Two front uprights hold up the head plate of a robot's frame, and equipment is fixed along them.

Heights are from the foot:
- The upright stands on a 5 mm floor plate and carries a 10 mm head plate, 810 mm above it. Both plates have a 9 mm hole on its axis.
- A horizontal bar, 30 mm square, butts against its rear face, centred 120 mm up. The bar's end has an M8 thread, 20 mm deep.
- Brackets, cover rests and cable ties attach at various heights, from about 230 to 680 mm, and may move as the robot is developed.
- Worst load: a push of 75 N sideways at the top, its share of what would tip the robot.
- Dry interior.
- Quantity: 120 a year.

Fixing points that may still move call for slots rather than drilled holes. I take standard 30 × 30 mm frame profile in 6063 aluminium with 8 mm slots on all four sides, sawn to 810 mm. Slot nuts then hold brackets at any height, and the cover rests can slide in with a tongue.

The profile's core is tapped M8, 20 mm deep, at both ends, so one screw through each plate holds it. One 8.2 mm hole runs fore and aft through the upright, 120 mm from the foot. A long M8 screw passes through it into the end of the horizontal bar.

Strength is ample: 75 N × 810 mm is 61 Nm at the foot, and the section modulus is about 2,500 mm³, which gives 24 MPa. Sawing, one cross hole and two threads are all the work there is.

CAD program (FreeCAD, mm):

```python
"""Tall upright."""

import FreeCAD as App
import Part
from FreeCAD import Vector

CHASSIS_Z, CHASSIS_T = 90, 5
CHASSIS_TOP = CHASSIS_Z + CHASSIS_T
BAR = 30
SIDE_BAR_Z = 215
HEAD_Z = 905


def bar(length):
    """30 x 30 frame profile with 8 mm slots."""
    body = Part.makeBox(BAR, BAR, length, Vector(-BAR / 2, -BAR / 2, 0))
    corners = [e for e in body.Edges if abs(e.CenterOfMass.z - length / 2) < 0.01]
    body = body.makeFillet(2, corners)

    slot = [(BAR / 2, 4.1), (12.8, 4.1), (12.8, 8.2), (10.2, 8.2), (6.5, 4.5)]
    points = [Vector(u, v, 0) for u, v in slot + [(u, -v) for u, v in slot[::-1]]]
    groove = Part.Face(Part.makePolygon(points + points[:1])).extrude(Vector(0, 0, length))
    for i in range(4):
        body = body.cut(groove.rotated(Vector(0, 0, 0), Vector(0, 0, 1), 90 * i))
    return body.cut(Part.makeCylinder(3.4, length))


length = HEAD_Z - CHASSIS_TOP
along_x = [SIDE_BAR_Z]

part = bar(length)
part = part.cut(Part.makeCylinder(8 / 2, 20))
part = part.cut(Part.makeCylinder(8 / 2, 20, Vector(0, 0, length - 20)))
for z in along_x:
    # through the core, from slot to slot
    part = part.cut(Part.makeCylinder(8.2 / 2, 16, Vector(-8, 0, z - CHASSIS_TOP), Vector(1, 0, 0)))

result = part.removeSplitter()
Part.show(result)
```
